- Seals a moulded side cover to the cast shoulder of a robot arm against dust and splashes. One on each side, 1000 a year.
- The closed gap is 1.3 mm, set by metal sleeves round the screws.
- Datum: the shoulder axis; x to the rear, z up, in mm.
- Both rims follow tangent arcs (x, z, radius): (0, 0, 55), (−67, −74, 20 hollow), (−53, −109, 14), (−45, −128, 22), (58, −124, 26), (42, −98, 42).
- The casting's rim is 4 mm wide and the cover's 2.5 mm. Round the sleeves' centres the casting has bosses of 4.8 mm radius and the cover has lugs of 5.7 mm radius.
- Sleeves of 5.6 mm pass through at (0, 49.5), (−49.4, 3), (−41.7, −71), (−61.5, −126), (18, −144.5), (78.4, −126), (70.4, −64.9) and (49.1, 8.3).
- The cover has a rough moulding gate mark between the sleeve at (18, −144.5) and the outer edge. The seal must not lie on it.
- Covers come off for service and go back on.

A painted casting and a moulded cover don't meet evenly, so the seal must be soft. I use closed-cell sponge, 2 mm thick. At 1.3 mm it is squeezed by 35%, with little force on the cover. It is self-adhesive, so it stays on the cover during service. The outline isn't symmetrical, so the right and left covers need the adhesive on opposite faces.

A steel-rule die cuts the whole outline and its eyes at once. The same die cuts both hands, 500 a year of each: one with the sheet's adhesive up, the other with it down.

The band follows the rim and is 3.5 mm wide. The cover's rim squeezes the outer 2.5 mm of it. The sleeves stand 5.5 mm inside the edge, so the band widens round each to leave 2.5 mm of sponge on the inner side of a 5.6 mm eye. The casting's boss backs 2 mm of that.

At (18, −144.5) the eye is open to the outside. The sponge there passes only inside the sleeve, so the gate mark lies outside the sealing line and can't hold the joint open.

CAD program (CadQuery, mm):

```python
"""Shoulder gasket, drawn flat: y here is the brief's z, and the thickness runs along z from 0 to 2.
Seen from behind the arm, the right side's gasket has its adhesive on the face z = 0, the left side's on z = 2."""

import math
import cadquery as cq

SPONGE, SPONGE_WIDTH = 2, 3.5  # closed-cell sponge under the moulded covers: free and across
LIMITER = {3: (4.6, 6.2, 0.5), 4: (5.6, 7.6, 0.7)}  # the sleeves that carry the cover screws' force: shank, flange and its thickness


def tangents(rounds, inset=0.0):
    circles = [(cq.Vector(u, v), r - inset) for u, v, r in rounds]
    runs = []
    for (a, ra), (b, rb) in zip(circles, circles[1:] + circles[:1]):
        way = math.atan2((b - a).y, (b - a).x) + math.asin((ra - rb) / (b - a).Length)
        out = cq.Vector(math.sin(way), -math.cos(way))
        runs.append((a + out * ra, b + out * rb))
    return runs


def outline(rounds, inset=0.0):
    runs = tangents(rounds, inset)
    start = runs[0][0]
    wire = cq.Workplane("XY").moveTo(start.x, start.y)
    for (_, b), (c, _) in zip(runs, runs[1:] + runs[:1]):
        wire = wire.lineTo(b.x, b.y).tangentArcPoint((c.x, c.y), relative=False)
    return wire.close()


def nearest(point, rounds, inset):
    """The point of an outline nearest the point given."""
    runs = tangents(rounds, inset)
    spots = []
    for (a, b), (c, _), (u, v, r) in zip(runs, runs[1:] + runs[:1], rounds[1:] + rounds[:1]):
        along = b - a
        t = (point - a).dot(along) / along.dot(along)
        spots.append(a + along * min(max(t, 0.0), 1.0))

        centre = cq.Vector(u, v)
        first, last, out = (math.atan2((q - centre).y, (q - centre).x) for q in (b, c, point))
        turn = math.copysign(1, r)  # hollow rounds run clockwise
        if turn * (out - first) % math.tau <= turn * (last - first) % math.tau:
            spots.append(centre + (point - centre).normalized() * abs(r - inset))
    return min(spots, key=lambda spot: (spot - point).Length)


def rim_screws(rounds, edge, near):
    """Screw places edge inside an outline, nearest the points given, each as the slot that opens from it to the outside."""
    spots = [nearest(cq.Vector(u, v), rounds, edge) for u, v in near]
    return [(spot, nearest(spot, rounds, -2)) for spot in spots]


def slot(screw, r):
    return [(p.x, p.y, r) for p in screw]


SCREW_EDGE = 5.5
BARREL = 55
CHEEK = [(0, 0, BARREL), (-67, -74, -20), (-53, -109, 14), (-45, -128, 22), (58, -124, 26), (42, -98, 42)]
SHOULDER_SCREWS = rim_screws(CHEEK, SCREW_EDGE, [(0, 50), (-49, 3), (-42, -71), (-61, -126), (18, -144), (78, -126), (70, -65), (48, 8)])
gate = SHOULDER_SCREWS[4]  # the screw whose lug takes the gate

eye = LIMITER[4][0] / 2
inside = outline(CHEEK, SPONGE_WIDTH).extrude(SPONGE)
for screw in SHOULDER_SCREWS:
    inside = inside.cut(outline(slot(screw, eye + 2.5)).extrude(SPONGE))

eyes = (
    cq.Workplane("XY")
    .pushPoints([(spot.x, spot.y) for spot, _ in SHOULDER_SCREWS if spot is not gate[0]])
    .circle(eye)
    .extrude(SPONGE)
)

result = (
    outline(CHEEK)
    .extrude(SPONGE)
    .cut(inside)
    .cut(eyes)
    .cut(outline(slot(gate, eye)).extrude(SPONGE))  # this eye is open: the seal passes inside the gate's vestige
)
```
